Airflow lifts the rear edge of a drone's removable roof shell with about 10 N, and a small anchor has to tie that edge to the plywood frame behind it. Taking x aft from the nose tip and z up from the pod's axis, the frame's front face is at x = 743, and between its two windows it offers a post 24 mm wide on the centre line. The shell is 2 mm thick with its outside at z = 86.5, sloping slightly, and one 2.9 × 9.5 mm thread-forming screw comes down through it at x = 738. A fuel tank below reaches z = 70. Forty anchors are needed each year.

A screw into the frame's edge could split the plywood, so I bond a block to the frame's front and let the screw cut its thread in that. Sintered PA12 takes thread-forming screws well, and its top can follow the shell's slope with a 0.1 mm gap.

The block is 16 mm wide, which keeps it on the 24 mm post, and 12 mm long, which leaves about 4 mm of nylon between the pilot hole and the frame. Its underside at z = 74 clears the tank by 4 mm and gives a height of just over 10 mm.

The pilot hole is 2.2 mm and goes right through, square to the shell, so the screw can't bottom. About 7 mm of the screw is in nylon. The glued face is some 16 × 10 mm, so 10 N makes only 0.06 MPa of shear there. The screw pulls 5 mm ahead of that face, and these 50 N·mm add about 0.19 MPa of peel at its lower edge, which is still little for an epoxy.

CAD program (CadQuery, mm):

```python
"""Roof block."""

import math
import cadquery as cq

BOND = 0.1  # glue line
PLY_FRAME = 6
PILOT = {2.2: 1.7, 2.9: 2.2}  # thread-forming screw: its pilot hole
POD_ROWS = [  # x, half width at the chine, height of the back, depth of the keel
    (0, 0, 0, 0), (16, 15, 21, 11), (50, 27, 42, 20), (120, 45, 71, 38), (200, 62, 91, 49), (300, 73, 101, 53), (400, 78, 101, 56), (480, 80, 99, 58),
    (620, 83, 93, 62), (750, 85, 86, 66), (830, 86, 83, 69), (910, 82, 80, 66), (990, 68, 76, 56), (1045, 50, 66, 45), (1095, 27, 52, 31)]
UPPER_CHINE = (0.94, 0.55)  # shares of the half width and of the height
BACK_FLAT = 0.5
POD_WALL = 2
CENTRE_END = 746
AFT_FRAME_X = CENTRE_END - PLY_FRAME / 2
ROOF_SCREW_X = 738
ROOF_BLOCK = (12, 16, 74)


def smooth(rows, x):
    """The row at x, on curves that pass through the given rows and never overshoot them."""
    steps = [b[0] - a[0] for a, b in zip(rows, rows[1:])]
    rates = [[(v - u) / h for u, v in zip(a, b)] for a, b, h in zip(rows, rows[1:], steps)]
    slopes = [rates[0], *([2 * p * q / (p + q) if p * q > 0 else 0 for p, q in zip(a, b)] for a, b in zip(rates, rates[1:])), rates[-1]]
    k = max(0, min(sum(row[0] <= x for row in rows) - 1, len(steps) - 1))
    h = steps[k]
    t = (x - rows[k][0]) / h
    return [(1 + 2 * t) * (1 - t) ** 2 * a + t * (1 - t) ** 2 * h * p + t * t * (3 - 2 * t) * b + t * t * (t - 1) * h * q
            for a, b, p, q in zip(rows[k], rows[k + 1], slopes[k], slopes[k + 1])][1:]


def pod_size(x, wall=0.0):
    """Half width and height of the back at x, so far inside the outer face."""
    rows = [(math.sqrt(row[0]), *row[1:]) for row in POD_ROWS]
    turns = [math.radians(a) for a in range(-80, 81, 10)] if wall else [0]
    near = [(smooth(rows, math.sqrt(max(x + wall * math.sin(a), 0))), wall * math.cos(a)) for a in turns]
    return [min(row[k] - depth for row, depth in near) for k in (0, 1)]


def back_outline(x, wall=0.0):
    """The closed wire of the back at x, with its corners rounded."""
    w, h = pod_size(x, wall)
    corners = [(w, 0, 0), (UPPER_CHINE[0] * w, UPPER_CHINE[1] * h, 0.06 * w), (BACK_FLAT * w, h, 0.45 * w)]
    corners += [(-u, v, r) for u, v, r in reversed(corners)]
    points = [cq.Vector(u, v, 0) for u, v, _ in corners]
    wire = cq.Workplane("YZ", origin=(x, 0, 0)).moveTo(w, 0)
    for k in range(1, len(corners) - 1):
        a, b = (points[k - 1] - points[k]).normalized(), (points[k + 1] - points[k]).normalized()
        half = a.getAngle(b) / 2
        middle_way = (a + b).normalized() * ((1 - math.sin(half)) / math.cos(half))
        start, middle, end = [points[k] + way * corners[k][2] for way in (a, middle_way, b)]
        wire = wire.lineTo(start.x, start.y).threePointArc((middle.x, middle.y), (end.x, end.y))
    return wire.lineTo(-w, 0).close().val()


def pod_back(start, end, wall=0.0):
    """The back from start to end, and a little beyond; with wall, the room inside."""
    a, b = math.sqrt(start), math.sqrt(end)
    count = max(round((b - a) * 2), 8)
    stations = [(a + (b - a) * k / count) ** 2 for k in range(-2, count + 4)]
    return cq.Workplane(obj=cq.Solid.makeLoft([back_outline(x, wall) for x in stations]))


length, width, underside = ROOF_BLOCK
roof = (
    cq.Workplane("XY", origin=(AFT_FRAME_X - length, 0, underside))
    .box(length - BOND, width, 100 - underside, centered=(False, True, False))
    .intersect(pod_back(AFT_FRAME_X - length - 2, AFT_FRAME_X + 2, POD_WALL + BOND))
)

# the pilot hole is square to the shell
rise = (pod_size(ROOF_SCREW_X + 1)[1] - pod_size(ROOF_SCREW_X - 1)[1]) / 2
screw_plane = cq.Plane(origin=(ROOF_SCREW_X, 0, pod_size(ROOF_SCREW_X)[1]), xDir=(1, 0, rise), normal=(-rise, 0, 1))
pilot = cq.Workplane(screw_plane).circle(PILOT[2.9] / 2).extrude(-15)

result = roof.cut(pilot)
```
